Short M6 screws (head 10, up to 25 long) are blown down a sloping passage to a screwdriver's jaws. The last stretch must be a closed channel, yet give way when the 6 mm bit comes down through it. Design that moving channel. Datum: feed axis, and down from the holder's stop face.

- Feed pipe above: 11 bore, ending 0.1 above the stop face.
- Holder fork: 17.2 wide. Pivot pin 4 mm, 11.5 off the axis on the side away from the bit, 6.5 down.
- Swing: 0 to 15°, stopped by the holder's face at both ends.
- Bit axis: crosses the feed axis 74 down at 30°.
- Jaw body below: hollow seat of 57.5 radius about the pivot.
- A strap 10 high, 17.1 inside, wraps the arm at 43 down: two M2.5 screws 5.5 each side of centre on the face away from the bit, and an M3 spring post on each flank, 6 toward the bit.
- 300 a year, a screw every 5 s.

Screws strike the channel and the bit rubs its end, so the arm is 42CrMo4, hardened at the mouth and blackened. It is profiled from bar to 17 mm square, which fits fork and strap with 0.1 to 0.2 mm of play, and drilled through from its top.

The bore is 11 mm like the pipe, with a broken edge at the top so that no screw catches there. In the lower part it opens to 12.5 mm, where a screw's head starts to turn toward the jaws; 2.25 mm of wall remains.

The lower end is cut to a 57 mm radius about the pivot. It therefore swings past the 57.5 seat with a constant 0.5 mm gap.

Both stops are on the arm itself. The flat top rests on the holder when swung in; a sloped heel behind the pivot meets the same face at 15°. The pivot hole is 4.1 mm, free on its pin.

CAD program (CadQuery, mm):

```python
"""Swing arm. Built along z about its bore, x across the feed; z = 0 is its top face."""

import math
import cadquery as cq

EDGE = 0.6
PASSAGE = 11
ARM_MOUTH = (12.5, 23)
BODY_T = 17
HOLDER_A = (60, 74, 85)
ARM_PIVOT = (67.5, -11.5)
ARM_PIN = (4, 24)
ARM_R = 57
ARM_SWING = 15
STRAP_A = 31
STRAP_SCREW_Y = 5.5
ARM_POST = (STRAP_A, 6)
PITCH = {2.5: 0.45, 3: 0.5, 4: 0.7, 5: 0.8, 6: 1, 8: 1.25}


def tap(plane, spots, d, depth):
    """Blind threads, drilled two pitches deeper."""
    r, bottom = (d - PITCH[d]) / 2, depth + 2 * PITCH[d]
    tip = bottom + r / math.tan(math.radians(140 / 2))
    tool = (
        cq.Workplane("XZ")
        .polyline([(0, 0), (d / 2, 0), (d / 2, -depth), (r, -depth), (r, -bottom), (0, -tip)])
        .close()
        .revolve(360, (0, 0, 0), (0, 1, 0))
        .val()
    )
    return plane.pushPoints(spots).eachpoint(lambda loc: tool.moved(loc), True)


half, pivot = BODY_T / 2, (ARM_PIVOT[1], ARM_PIVOT[0] - HOLDER_A[1])
heel, swing = -4.5, math.radians(ARM_SWING)
stop = pivot[1] + (-pivot[1] + heel * math.sin(swing)) / math.cos(swing)  # the heel meets the holder at full swing

side = [
    (half, 0),
    (pivot[0], 0),
    (pivot[0] + heel, stop),
    (pivot[0] + heel, pivot[1] - 3),
    (-half, pivot[1] - 9),
    (-half, -HOLDER_A[1]),
    (half, -HOLDER_A[1]),
]
reach = cq.Workplane("XZ", origin=(pivot[0], 0, pivot[1])).circle(ARM_R).extrude(BODY_T, both=True)

arm = (
    cq.Workplane("XZ")
    .polyline(side)
    .close()
    .extrude(half, both=True)
    .edges(cq.selectors.NearestToPointSelector((-half, 0, pivot[1] - 9)))
    .fillet(5.5)
    .intersect(reach)
    .faces("|Y")
    .edges()
    .chamfer(EDGE)
)

# bore, its mouth and the pivot pin
arm = (
    arm.copyWorkplane(cq.Workplane("XY"))
    .cskHole(PASSAGE, PASSAGE + 2 * EDGE, 90)
    .copyWorkplane(cq.Workplane("XY", origin=(0, 0, -HOLDER_A[1])))
    .circle(ARM_MOUTH[0] / 2)
    .cutBlind(ARM_MOUTH[1])
    .copyWorkplane(cq.Workplane("XZ", origin=(pivot[0], half, pivot[1])))
    .circle((ARM_PIN[0] + 0.1) / 2)
    .cutBlind(BODY_T)
)

# strap screws and posts
strap_z = STRAP_A - HOLDER_A[1]
strap = tap(
    cq.Workplane("ZY", origin=(-half, 0, 0)),
    [(strap_z, -STRAP_SCREW_Y), (strap_z, STRAP_SCREW_Y)],
    2.5,
    3.8,
)
post = tap(cq.Workplane("XZ", origin=(0, -half, 0)), [(ARM_POST[1], strap_z)], 3, 3.5)
arm = arm.cut(strap).cut(post).cut(post.mirror("XZ"))

result = arm
```
